Two of these run fore and aft in the frame of a field machine, 60 a year, each between two cross beams whose facing sides are 2,300 mm apart and which are 150 mm deep. Top and underside must lie flush with the beams, because a deck rests above and a foam gasket seals below. Measured from the rear end, a hanging module is held by M10 bolts from below at 250, 1,150 and 2,050 mm, and an enclosure by M10 bolts from above at 193 and 2,260 mm, all on one line. The module's bay begins 25 mm beside that line. Module, deck and equipment load the member with 165 kg, which jolts double to 3.2 kN. It lives outdoors, and nobody can reach inside it once the frame is welded.

Flush faces on 150 mm beams and a bay edge 25 mm from the bolt line point to a rectangular tube of 50 × 150 mm, centred on the bolts. I saw it square to 2,300 mm and weld it between the beams.

Strength is not the issue. Spread over the length, 3.2 kN gives 3.2 × 2.3 / 8 = 0.92 kN m, about 20 MPa at the middle hole, and S355 yields at 355.

The bolts decide the wall. Nuts can't be held inside a closed tube, so the underside has three 13 mm holes for M10 blind rivet nuts. Nuts of that size for thick walls grip 3.5 mm or more, hence 4 mm. The enclosure's bolts pull on the top face, where two 18 mm holes take threaded bushes that are welded in. All five holes are drilled in one jig.

Bolts and bushes plug all five without making them watertight, and with no other hole, damp that creeps in stays and rusts the tube from inside. So the same jig also drills an 8 mm drain in the underside, 25 mm from the rear end, clear of the gasket, which starts at 52 mm.

The part in CadQuery (millimetres):

```python
"""Frame member.

X runs forward from the member's middle, 1150 from its rear end, and Z up from mid-height.
REAR_BEAM_X, FRONT_BEAM_X and HOOD_BOLT_X are measured from a point 1200 ahead of the rear end.
"""

import cadquery as cq

BEAM = (100, 150, 6)
REAR_BEAM_X, FRONT_BEAM_X = -1250, 1150
MEMBER = (50, 150, 4)  # width, height, wall
MEMBER_L, MEMBER_X = FRONT_BEAM_X - REAR_BEAM_X - BEAM[0], (FRONT_BEAM_X + REAR_BEAM_X) / 2
HANGER_X = (-900, 0, 900)  # from the middle of a member
WELD_BUSH_HOLE = 18
RIVET_NUT_HOLE = 13
HOOD_BOLT_X = (-1007, 1060)


def studs(d, length, points):
    """Cylinders standing on the points; a negative length hangs them below."""
    return cq.Workplane("XY", origin=(0, 0, points[0][2])).pushPoints([(x, y) for x, y, _ in points]).circle(d / 2).extrude(length)


def box_tube(section, length):
    """Hollow section along x."""
    w, h, wall = section
    bore = cq.Workplane("XY").box(length, w - 2 * wall, h - 2 * wall).edges("|X").fillet(wall)
    return cq.Workplane("XY").box(length, w, h).edges("|X").fillet(2 * wall).cut(bore)


result = (
    box_tube(MEMBER, MEMBER_L)
    .cut(studs(RIVET_NUT_HOLE, MEMBER[2], [(x, 0, -MEMBER[1] / 2) for x in HANGER_X]))
    .cut(studs(WELD_BUSH_HOLE, -MEMBER[2], [(x - MEMBER_X, 0, MEMBER[1] / 2) for x in HOOD_BOLT_X]))
    .cut(studs(8, MEMBER[2], [(25 - MEMBER_L / 2, 0, -MEMBER[1] / 2)]))  # drain, behind the gasket
)
```
